- Carries the rating of a safety valve, readable for the valve's life.
- It lies on a cast phosphor bronze chamber, a cylinder of 64 mm diameter with its axis upright. Datum: the midpoint between two drive screws.
- Drive screws: 2 mm shank, at datum height, 27° to each side round the chamber.
- The smooth surface extends 37° to each side and 21 mm down. Upward the cylinder ends at 16 mm and curves away inward.
- Warm, damp boiler rooms; no load but handling and wiping.
- Needed: 8,000 a year.

A thin plate that follows the cylinder needs little from its two screws. I use 0.5 mm brass sheet, which rolls easily and is close to bronze in the galvanic series. Aluminium resists damp by itself, but not against bronze: where water bridges the two, the aluminium is eaten away, so an aluminium plate would not stay readable for the valve's life. One die blanks and pierces the brass, the rating is stamped into the flat blank, and the plate is then rolled to the 32 mm radius of the chamber.

It spans 70° of arc, about 39 mm, inside the 74° of smooth surface, and is 24 mm high to give room for the rating. A blank plate would tell nobody the rating, and print would wear off under wiping, so the characters are stamped, 3 mm high and 0.15 mm deep. The model leaves them out; a comment in it calls for them. The corners are rounded to 2 mm so they do not catch a cloth or a hand.

The holes are 2.4 mm for the 2 mm shanks. That takes up small errors in the drilled holes and in the rolling.

The top edge is 12 mm above the datum, 4 mm short of where the cylinder ends, so the plate lies against the casting over its whole height.

CAD program (CadQuery, mm):

```python
"""Nameplate. The origin is on the chamber's axis at datum height, 32 mm behind the datum; z is up and the plate's middle faces +x."""

import cadquery as cq

CHAMBER_D = 64
PLATE_H = 24
PLATE_T = 0.5  # brass sheet; aluminium would corrode against the bronze
PLATE_R = 2
PLATE_ARC = 70
PLATE_AT = 270
DRIVE_D = 2
DRIVE_ARC = 54
DRIVE_ANGLES = (PLATE_AT - DRIVE_ARC / 2, PLATE_AT + DRIVE_ARC / 2)

# The rating is stamped into the flat blank before rolling, in characters 3 high and 0.15 deep, which are not modelled
r = CHAMBER_D / 2
plate = (
    cq.Workplane("XZ")
    .moveTo(r + PLATE_T / 2, 0)
    .rect(PLATE_T, PLATE_H)
    .revolve(PLATE_ARC, (0, 0, 0), (0, 1, 0))
    .rotate((0, 0, 0), (0, 0, 1), -PLATE_ARC / 2)
)
plate = plate.edges().filter(lambda e: e.Length() < 2 * PLATE_T).fillet(PLATE_R)

drive_hole = cq.Workplane("YZ").circle(DRIVE_D / 2 + 0.2).extrude(r + 2 * PLATE_T)
for a in DRIVE_ANGLES:
    plate = plate.cut(drive_hole.rotate((0, 0, 0), (0, 0, 1), a - PLATE_AT))

result = plate
```
